Between a small motor's metal end, 10 mm across, and the circuit board soldered to its two tags, something has to keep copper off metal and take the handling loads that would otherwise crack the solder joints. The tags stand 3.3 mm either side of the motor's centre, are 0.9 and 0.7 mm thick and 1.3 mm long, and must still show enough length beyond the 0.8 mm board for soldering. The winding may reach 75 °C; we build 1,500 units a year.

The tags leave 0.5 mm beyond the board's thickness, and the solder needs most of that. So the insulator must be a film. I use 0.1 mm PET with adhesive on both sides: it insulates, and it bonds the board to the motor over nearly the whole end, so the tags carry current and no load. About 0.4 mm of tag remains for solder.

The disc is 9.8 mm across, 0.1 mm inside the motor's edge all round, so a slightly crooked one doesn't stick out. Both holes are 1.1 mm, which clears the thicker tag by 0.1 mm all round. With equal holes the disc fits either way up and either way round.

A steel-rule die cuts outline and holes in one stroke and costs little, which suits 1,500 a year.

The model, in build123d:

```python
"""Insulating disc. Adhesive on both sides: it keeps the board's copper off the motor's end, and bonds the two, so that the tags carry no load."""

from collections import namedtuple
from build123d import *

Stage = namedtuple("Stage", "pinion wheel angle shift relief face")
MODULE = 0.3
FIRST = Stage(pinion=6, wheel=29, angle=20, shift=0.65, relief=0.15, face=0.6)
LAST = Stage(pinion=9, wheel=30, angle=25, shift=0.5, relief=0.1, face=4.2)
OUTPUT_X = 5.6
PIN_X = OUTPUT_X - MODULE * (LAST.pinion + LAST.wheel) / 2
MOTOR_X = PIN_X - MODULE * (FIRST.pinion + FIRST.wheel) / 2
MOTOR_TAG_Y = 3.3
SHEET_T = 0.1
DISC_D = 9.8
DISC_HOLE_D = 1.1
UP = (Align.CENTER, Align.CENTER, Align.MIN)
MOTOR_TAGS = [(MOTOR_X, s * MOTOR_TAG_Y) for s in (1, -1)]

with BuildPart() as p:
    Cylinder(DISC_D / 2, SHEET_T, align=UP)
    with Locations(*[(0, y) for _, y in MOTOR_TAGS]):
        Hole(DISC_HOLE_D / 2)

result = p.part
```
